Hypoid gears run well only when the wheel sits at the right distance from its pinion. In a robot's wrist the castings' tolerances add up, so a spacer between wheel and hub must make up the difference at assembly.
- Hub: flat flange 100 mm across, with a 48 mm pilot and ten M5 threads on a 58 mm circle. Twelve countersunk M4 screws on an 81 mm circle hold the hub; their heads lie 0.2 mm below the flange's face.
- Wheel: flat back 100 mm across, with the same pilot and screw pattern; its teeth lie near the rim.
- Nominal gap: 0.5 mm, to be set in steps of 0.02 mm.
- The mesh parts with up to 2.4 kN, and the drive's peak is 165 N m.
- The joint works in oil and must not settle.
- One per wrist, 2,000 wrists a year.

Thickness is the only size that the fitter changes, so the outline stays the same and is laser cut from shim strip of different gauges, 0.5 mm being nominal. No tool is needed for a new gauge.

Hard spring steel does not settle under the screws. The shim is a full disc, 99 mm across, not a narrow ring at the screws. It backs the wheel out to its rim, where the teeth push, so the wheel cannot tip over an inner edge.

Every edge clears its neighbour by about half a millimetre. The bore is 49 mm round the 48 mm pilot, the ten holes are 6 mm for M5 screws, and the outside stays 0.5 mm within the flange. Wheel and hub centre each other directly on the pilot, so the shim needs no fit of its own.

The model, in CadQuery:

```python
"""J5 wheel shim."""

import math
import cadquery as cq

CENTRE = (0, 0)


def polar(radius, angle, about=CENTRE):
    return about[0] + radius * math.cos(math.radians(angle)), about[1] + radius * math.sin(math.radians(angle))


def circle_of(count, diameter, start=0.0, about=CENTRE):
    return [polar(diameter / 2, start + 360 * k / count, about) for k in range(count)]


SHIM = 0.5  # nominal; picked in steps of 0.02 to set the mesh and backlash of the hypoid gears
WHEEL_SCREWS = circle_of(10, 58)
WHEEL_SHIM_D, WHEEL_SHIM_HOLES = 99, [(CENTRE, 49), *[(at, 6) for at in WHEEL_SCREWS]]

shim = cq.Workplane("XY").circle(WHEEL_SHIM_D / 2)
for at, d in WHEEL_SHIM_HOLES:
    shim = shim.moveTo(*at).circle(d / 2)

result = shim.extrude(SHIM)
```
